Between the flat steel frame in each end of a battery module and its removable cast cover there is a 3.2 mm gap, which has to be sealed to IP65 and against up to 4 kPa of gas from inside. From the frame's centre, the frame fills a sleeve of 353.18 x 238.18 mm with 2.5 mm corners and has an opening of 304 x 212 mm; the cover presses with a rim 3.5 mm wide, 0.5 mm in from the sleeve, and four metal stops on it, 8 mm in diameter at ±160, ±76 mm, must reach the frame to set the gap. The cover's screws pass through these stops, and round each stop a land at least 3.6 mm wide presses on the seal as the rim does. Modules stand in garages and sheltered yards for years, the cover comes off for service and the seal should then stay in place; 60,000 are needed a year.

Closed-cell EPDM foam follows a painted frame and a cast rim under light pressure, and it stands weather. The ring is cut from the roll in one piece, so there is no joint to leak, and its adhesive back keeps it on the frame when the cover comes off.

Thickness follows from the gap. Foam of 5 mm in 3.2 mm is squeezed by 1.8 / 5 = 36%, within the 25 to 40% at which such foam seals without being crushed. At 4 mm it would be 20%, and at 6 mm 47%.

Four 8 mm holes let the cover's stops through to direct contact with the frame, so tightening a screw harder does not squeeze the foam further. The outline is 0.1 mm inside the sleeve on every side, so the ring lies flat. The window is 302 x 212 mm; 5 mm of foam remains between it and each hole, enough to cut and handle without tearing, and for the land round the stop, which keeps out water that comes in along the screw.

The model, in FreeCAD:

```python
"""End gasket."""

import FreeCAD as App
import Part
from FreeCAD import Vector


def corners(length, width):
    return [(i * length / 2, j * width / 2) for j in (-1, 1) for i in (-1, 1)]


DEPTH = 355
HEIGHT = 240
SHEET, BEND_R = 0.91, 2.5
COVER_SCREWS = corners(320, 152)
OPENING = (304, 212, 3)
STOP_D = 8
SEAL = 5
INSIDE = (DEPTH - 2 * SHEET, HEIGHT - 2 * SHEET)


def grown(size, by):
    return size[0] + 2 * by, size[1] + 2 * by


def rounded_plate(length, width, radius, thickness):
    plate = Part.makeBox(length, width, thickness, Vector(-length / 2, -width / 2, 0))
    upright = [e for e in plate.Edges if e.BoundBox.ZLength > thickness / 2]
    return plate.makeFillet(radius, upright)


size = grown(INSIDE, -0.1)
radius = BEND_R
thickness = SEAL
holes = COVER_SCREWS
d = STOP_D
window = (OPENING[0] - 2, *OPENING[1:])

piece = rounded_plate(*size, radius, thickness)
piece = piece.cut(rounded_plate(*window, thickness))
for x, y in holes:
    piece = piece.cut(Part.makeCylinder(d / 2, thickness, Vector(x, y, 0)))

result = piece
Part.show(result)
```
